- Purpose: seal a sliding gate against a flat metal seat round a 200 mm vacuum bore.
- Datum: the gate's front face and centre.
- Gate: a groove on a 207.2 mm mean diameter, 5.6 mm wide and 2.5 mm deep.
- Seat: flat and parallel to the gate, 200.8 to 220 mm across.
- Motion: the gate slides with its face 1.85 mm from the seat, and the seal must not rub. Then it moves straight in until 0.22 mm remains. Pressure from behind can close even that gap.
- The distance between the seats may vary by 0.1 mm.
- Pressure: 1.6 bar from either side. The gate is pulled off its seat at each opening.
- Surroundings: 1e-10 mbar, clean and dry, with no trapped air; 150 °C shut, 250 °C open.
- Life: 40,000 closings. Quantity: 400 a year.

A height of 3.6 mm puts the crown 1.1 mm above the gate. That leaves 0.75 mm of clearance while the gate slides, and a squeeze of 1.1 − 0.22 = 0.88 mm, or 24%, when it is shut. An error of 0.1 mm between the seats changes the squeeze by only 3% of the height.

The material is FKM, compression-moulded straight onto the gate. The bond leaves no air space under the ring and keeps it in the groove when the gate pulls away. The bake at 250 °C is above the 200 °C or so that FKM stands for good: it lasts roughly 1,000 hours in all at that heat, and only unsqueezed. So the gate must be open for the bake, and the compound and its bonding agent must be ones that their makers rate for 250 °C.

The foot fills the full 5.6 mm of the groove's floor. From there the section tapers to 1.2 mm at a height of 3.1 mm and ends in a 0.5 mm crown. The narrow crown meets the seat on a thin line, so little force starts the seal. The taper also leaves room for the rubber to bulge: its section is about 11 mm² and the groove's is 14 mm². Even if the gate touches the seat, the rubber fits inside.

The model, in build123d:

```python
"""Gate seal. Vulcanised into the gate's groove; squeezed by 24% when the gate is locked.
z = 0 is the groove's floor, 2.5 mm behind the gate's front face; z points to the seat."""

from build123d import *

SEAL_R = 103.6
SEAL_W = 5.6
SEAL_H = 3.6
SEAL_CROWN = (0.6, 0.5)

half, crown, shoulder = SEAL_W / 2, SEAL_CROWN[0], SEAL_H - SEAL_CROWN[1]
with BuildPart() as seal:
    with BuildSketch(Plane.XZ):
        with BuildLine():
            Polyline((SEAL_R - crown, shoulder), (SEAL_R - half, 0), (SEAL_R + half, 0), (SEAL_R + crown, shoulder))
            ThreePointArc((SEAL_R + crown, shoulder), (SEAL_R, SEAL_H), (SEAL_R - crown, shoulder))
        make_face()
    revolve(axis=Axis.Z)

result = seal.part
```
